We need the ceiling of the dust bin's bay in a robot vacuum cleaner. It ties together the two chassis wings beside the bay and keeps the bin from tipping up. Heights are from the floor; x is sideways and y forward from the robot's axis.

- Wing walls: tops at 69 mm, x = ±116 to ±118.6, y = -107 to -70.
- Bin: slides in from the rear, top at 68.6. Its tab rises through the roof: radius 24 about (0, -140), flaring to x = ±36 at the rear through 22 mm hollows and 5 mm corners. A 9 mm wide latch runs forward from it to y = -103, between heights 69 and 77.
- Screw columns at (±121.5, -89) end at 62, in recesses 11.2 wide. Shell bosses, 6.2 across, end at 64 above them. A 2.9 mm screw comes from below.
- Shell's underside: domed, from 76.2 on the axis to 73.7 at radius 150, but flat at 73.7 under the control panel, back to y = -56.5. Inside of its side wall: radius 159 at height 72.
- Display board and its key springs: ahead of y = -50, between heights 66 and 76.

Load: 35 N spreading the wings. Wiring is near, so it mustn't feed a flame. 50,000 a year.

The roof is a flat tie with very little height, so I make it a 3 mm plate lying on the wing walls, from 69 to 72 mm. Flame-retardant PC-ABS suits the wiring, and moulding forms plate, ribs and cups at once.

It is weakest at the screw cups, where the bore leaves 11.4 - 7.2 = 4.2 mm of the plate's width. There 35 N gives 35 / (4.2 x 3) = 2.8 MPa. The pull comes in at the cups' floors, 7.5 mm below the plate's middle, and can bend the plate beside a cup with a further 35 x 7.5 / (11.4 x 3² / 6) = 15 MPa. PC-ABS yields at about 50 MPa, so strength is no issue; bowing is. Ribs, 1.5 mm wide and high, stand on the top and end at 73.5, just under the shell.

Crossed ribs, 30° off the fore-and-aft line and 40 mm apart, would make the roof barely 2% stiffer from wing to wing, which is the way it bows. So the ribs run straight across, 15 mm apart. Three of them pass ahead of the latch's slot, where only 49 mm of plate joins the two sides, and make it 30% stiffer there.

Two cups reach down into the column recesses. Each has a 2 mm floor between column and shell boss, so the screw that holds the shell clamps the roof too, and the wings can't spread.

The rear is cut out 1.5 mm clear of the bin's tab. An 18 mm slot runs forward from there for the latch, open to the rear so that the latch leaves with the bin.

The part in CadQuery (millimetres):

```python
"""Bay roof. Ribbed ceiling of the bin's bay; the rear shell screws clamp its cups, so that it ties the chassis' wings together."""

import math
import cadquery as cq

DRAFT = 0.5
PLATE = 2.0
RIB = 2.6
SCREW, SMALL_SCREW = 2.9, 2.2  # tapping screws
CLEAR = {SCREW: 3.2, SMALL_SCREW: 2.4}
BOSS = {SCREW: 6.2, SMALL_SCREW: 5.0}
SIDES = (-1, 1)  # left, right
BODY_R = 165
SHELL_SCREWS = [(s * x, y) for x, y in ((52, 45), (147, -22), (121.5, -89)) for s in SIDES]
SHELL_SEAT_Z = 64
BIN_TOP = 69
TAB_R, TAB_HALF, TAB_GAP = 24, 36, 0.9
BUTTON_Y = -140
HOOK_Y = -109
LATCH_W = 9
BAY_X = 116
BAY_ROOF = (-52, 158, 3)
TALL = 100  # height of the tools that trim in plan


def polar(r, angle, at=(0, 0)):
    a = math.radians(angle)
    return (at[0] + r * math.cos(a), at[1] + r * math.sin(a))


def block(x0, x1, y0, y1, z0, z1):
    return cq.Workplane("XY").box(x1 - x0, y1 - y0, z1 - z0, centered=False).translate((x0, y0, z0))


def discs(d, places, z0, z1, lean=DRAFT):
    """Round pegs, true to size at z0, drawn to z1 and narrowing on the way by their draft."""
    return cq.Workplane("XY", origin=(0, 0, z0)).pushPoints(places).circle(d / 2).extrude(z1 - z0, taper=lean)


def tab(grow=0.0):
    """The bin's tab in plan: round about the button, flaring to the rim."""
    flare_r, corner_r, waist = 22, 5, 14
    button = (0, BUTTON_Y)
    flare = polar(TAB_R + flare_r, waist, button)
    turn = math.degrees(math.acos((flare[0] - TAB_HALF + corner_r) / (flare_r + corner_r)))
    corner = polar(flare_r + corner_r, 180 + turn, flare)
    end = polar(corner_r + grow, 0, corner)
    return (
        cq.Workplane("XY")
        .moveTo(0, BUTTON_Y + TAB_R + grow)
        .threePointArc(polar(TAB_R + grow, (90 + waist) / 2, button), polar(TAB_R + grow, waist, button))
        .threePointArc(polar(flare_r - grow, 180 + (waist + turn) / 2, flare), polar(corner_r + grow, turn, corner))
        .threePointArc(polar(corner_r + grow, turn / 2, corner), end)
        .lineTo(end[0], -BODY_R - 40)
        .lineTo(0, -BODY_R - 40)
        .close()
        .extrude(TALL)
        .mirror("YZ", union=True)
    )


front, r, thick = BAY_ROOF
top, cups = BIN_TOP + thick, SHELL_SCREWS[4:]

roof = (
    block(-BAY_X - RIB, BAY_X + RIB, -BODY_R, front, BIN_TOP, top)
    .intersect(cq.Workplane("XY").circle(r).extrude(TALL))
    .union(discs(11.4, cups, BIN_TOP, top, 0))
    .cut(tab(TAB_GAP + 0.6))
    .cut(block(-LATCH_W, LATCH_W, BUTTON_Y, HOOK_Y + 8, 0, TALL).edges("|Z").fillet(2))
)

# from wing to wing, the way the roof bows
ribs = (
    cq.Workplane("XY", origin=(0, 0, top))
    .pushPoints([(0, y) for y in range(-135, -54, 15)])
    .rect(2 * (BAY_X - 2), 1.5)
    .extrude(1.5)
    .intersect(cq.Workplane("XY").circle(r - 8).extrude(TALL))
    .cut(tab(5))
    .cut(block(-LATCH_W - 3, LATCH_W + 3, BUTTON_Y, HOOK_Y + 11, 0, TALL))
)

result = (
    roof.union(ribs)
    .union(discs(10.6, cups, BIN_TOP, SHELL_SEAT_Z - PLATE))
    .cut(discs(BOSS[SCREW] + 1, cups, top, SHELL_SEAT_Z))
    .cut(discs(CLEAR[SCREW], cups, SHELL_SEAT_Z, SHELL_SEAT_Z - PLATE, 0))
)
```
